- Inlet check valve of a hand pump for acids and solvents. It hangs upright under the pump's block, inside a 30 mm bottle mouth.
- Datum: the block's underside, and the valve's axis.
- Port above: M12 x 1 thread 9.5 mm deep, then 11 mm bore to an end face at 12.5 mm with a 5 mm passage. A sealing washer, 10 x 6 x 1 mm, lies on that face.
- Ball: ceramic, 6 mm, closing by its own 0.44 g. A separate star, 8.08 mm across and 10.5 mm long, sits flush in the valve's top and limits the lift to 2 mm.
- Below: a tube of 7 mm bore and 9 mm outside is pushed on.
- Beside it: a 4 mm tube, centred 10 mm from the axis down to 5 mm below the block, then bending in to 6.9 mm.
- Flow 25 ml/s; steam at 121 °C.
- 8,000 a year.

Acids, solvents and steam together point to a fluoropolymer, and PFA can be moulded with thread, seat and barb in one piece.

The ball has only its weight to close it, so it drops into a 60° cone and touches on a 5.2 mm circle. Four ribs keep it centred within 6.4 mm. Lifted 2 mm it opens a 1 mm gap, about 19 mm². The 4.5 mm bore below has 16 mm², so 25 ml/s runs at 1.6 m/s.

The hexagon is 13 mm across flats. Its corners reach 7.5 mm from the axis, and the neighbouring tube starts at 8 mm; a 14 mm hexagon would hit it. It stops 0.5 mm short of the block, so the washer takes the tightening force.

The spigot is 7.2 mm with a 7.7 mm barb, and stretches the 7 mm tube. The two core pins meet below the seat, so no flash forms on the sealing cone.

The model, in build123d:

```python
"""Filling valve. Its origin lies in the top face, under the washer."""

from math import radians, sin, tan
from build123d import *

CUT = Mode.SUBTRACT
DRAFT = 0.6  # degrees
SLOPE = tan(radians(DRAFT))
PLAY = 0.4  # on the diameter, between mouldings
GRIP = 0.2  # interference of push fits that seal
INLET_D = 12
BALL_D = 6
CHAMBER_D = 8
FILL_SEAT = radians(30)  # half angle of the inlet's seat
FILL_RISE = BALL_D / 2 / sin(FILL_SEAT)
WASHER_D = 10
FILL_NOSE, FILL_THREAD, FILL_HEX, FILL_CONE, FILL_L = 3, 9, 6, 2.5, 32  # from the top down
FILL_AF, FILL_BORE, FILL_APEX, FILL_LEAD, INLET_LIFT = 13, 4.5, 21.5, 3.5, 2
STAR_FIN, STAR_H = 1.2, FILL_APEX - FILL_RISE - BALL_D / 2 - INLET_LIFT
DIP_D = 9
DIP_WALL = 1
DIP_BARB = 0.7
DIP_BORE = DIP_D - 2 * DIP_WALL
UP = (Align.CENTER, Align.CENTER, Align.MIN)


def section(*points):
    """A half section to revolve about z, from corners (radius, height)."""
    with BuildSketch(Plane.XZ) as half:
        Polygon(*points, align=None)
    return half.sketch


def rod(d, start, end, plane=Plane.XY, d_end=None, mode=Mode.ADD):
    """A cylinder or cone along the plane's normal."""
    with Locations(plane.offset(start)):
        if d_end is None:
            return Cylinder(d / 2, end - start, align=UP, mode=mode)
        return Cone(d / 2, d_end / 2, end - start, align=UP, mode=mode)


def guide_ribs(plane, start, end):
    """Four ribs that centre a ball in its chamber."""
    with BuildSketch(plane.offset(start)) as ribs:
        with PolarLocations((BALL_D + PLAY) / 2, 4):
            Rectangle(STAR_FIN, STAR_FIN, align=(Align.MIN, Align.CENTER))
    return extrude(ribs.sketch, end - start, taper=DRAFT)


hexagon = -FILL_NOSE - FILL_THREAD - FILL_HEX
with BuildPart() as valve:
    rod(WASHER_D + 0.5, -FILL_NOSE, 0)
    rod(INLET_D, hexagon, -FILL_NOSE)
    with BuildSketch(Plane.XY.offset(hexagon)):
        RegularPolygon(FILL_AF / 2, 6, major_radius=False)
    extrude(amount=FILL_HEX, taper=DRAFT)
    rod(DIP_D, hexagon - FILL_CONE, hexagon, d_end=INLET_D)
    rod(DIP_BORE + GRIP, FILL_LEAD - FILL_L, hexagon)
    rod(DIP_BORE - 0.6, -FILL_L, FILL_LEAD - FILL_L, d_end=DIP_BORE + DIP_BARB)
    r, bore, rise = CHAMBER_D / 2 - (FILL_APEX - FILL_RISE) * SLOPE, FILL_BORE / 2, 1 / tan(FILL_SEAT)
    revolve(section((0, 0), (CHAMBER_D / 2, 0), (r, r * rise - FILL_APEX), (bore, bore * rise - FILL_APEX), (bore + 0.15, -FILL_L), (0, -FILL_L)), Axis.Z, mode=CUT)
    guide_ribs(Plane.XY, BALL_D / 2 * rise - FILL_APEX, -STAR_H)

result = valve.part
```
